Fitters need a way into the box that holds two servo motors, their belts and a circuit board on a machine's moving head. You design the door for it.

Datum is the lower front corner of the opening, looking at the box's flat side.
- The opening is 752 long and 310 high, with 15 corners, in 2 mm sheet.
- M5 nuts sit at lengths -11, 376 and 763, at heights -11 and 321.
- The motors stand upright behind it at lengths 52 and 642. Each is 130 wide and reaches from height 62 to 277. They are rated 1.8 kW each and need air. Their belts run above them, at heights 307 to 333 and at least 160 behind the box's flat side.

Fingers must not reach the belts. The head brakes at about 1 g, so nothing may rattle. One person takes the door off with a hex key. 200 a year.

A flat, screwed plate suits a door that is opened for repair only; hinges would add play that rattles. It is 2 mm DC01, laser-cut and powder-coated, and weighs about 4 kg.

It laps the opening by 22 all round, to 796 x 354, with 8 mm corners. The six screws lie in the middle of that lap, 11 from the edge, in 5.5 holes.

Each motor gets six upright slots, 8 wide and 188 long, at 25 pitch, over most of its height. At 8 mm a fingertip can enter, but ISO 13857 asks for only 20 between such a slot and the danger, and the belts are at least 160 away. One bank is centred on its motor at 642. The other is at 82 and not at 52, because its first slot would otherwise fall on the box's frame. Dust can enter too, so the box wants cleaning at service. Edges are broken by 0.3 for handling.

The part in CadQuery (millimetres):

```python
"""Motor box hatch."""

import cadquery as cq

CLEAR = {3: 3.4, 4: 4.5, 5: 5.5, 6: 6.6, 8: 9, 10: 11, 30: 30.5}
SHEET = 2
EDGE_BREAK = 0.3  # cut edges that a hand meets are broken


def row(first, pitch, count):
    return [first + k * pitch for k in range(count)]


def centred(pitch, count):
    return row(-pitch * (count - 1) / 2, pitch, count)


DRILL_Y, ROUTER_Y = 280, 870
HATCH_Y = (228, 980)
HATCH_Z = (478, 788)
HATCH_LAP = 22
HATCH_SCREWS = [(y, z) for y in (HATCH_Y[0] - 11, sum(HATCH_Y) / 2, HATCH_Y[1] + 11) for z in (HATCH_Z[0] - 11, HATCH_Z[1] + 11)]


def make_motor_box_hatch():
    """Opens the box for the board, the motors and their belts. The opening's lower front corner lies at y = 228, z = 478, with lengths along y and heights along z; x = 0 is the face on the box."""
    hatch = (
        cq.Workplane("YZ")
        .center(sum(HATCH_Y) / 2, sum(HATCH_Z) / 2)
        .rect(HATCH_Y[1] - HATCH_Y[0] + 2 * HATCH_LAP, HATCH_Z[1] - HATCH_Z[0] + 2 * HATCH_LAP)
        .extrude(-SHEET)
        .edges("|X")
        .fillet(8)
    )
    vents = (
        cq.Workplane("YZ")
        .pushPoints([(at + offset, (560 + 740) / 2) for at in (DRILL_Y + 30, ROUTER_Y) for offset in centred(25, 6)])
        .slot2D(740 - 560 + 8, 8, 90)
        .extrude(-SHEET)
    )
    hatch = hatch.cut(vents).faces("<X or >X").edges().chamfer(EDGE_BREAK)
    screws = cq.Workplane("YZ").pushPoints(HATCH_SCREWS).circle(CLEAR[5] / 2).extrude(-SHEET)
    return hatch.cut(screws)


result = make_motor_box_hatch()
```
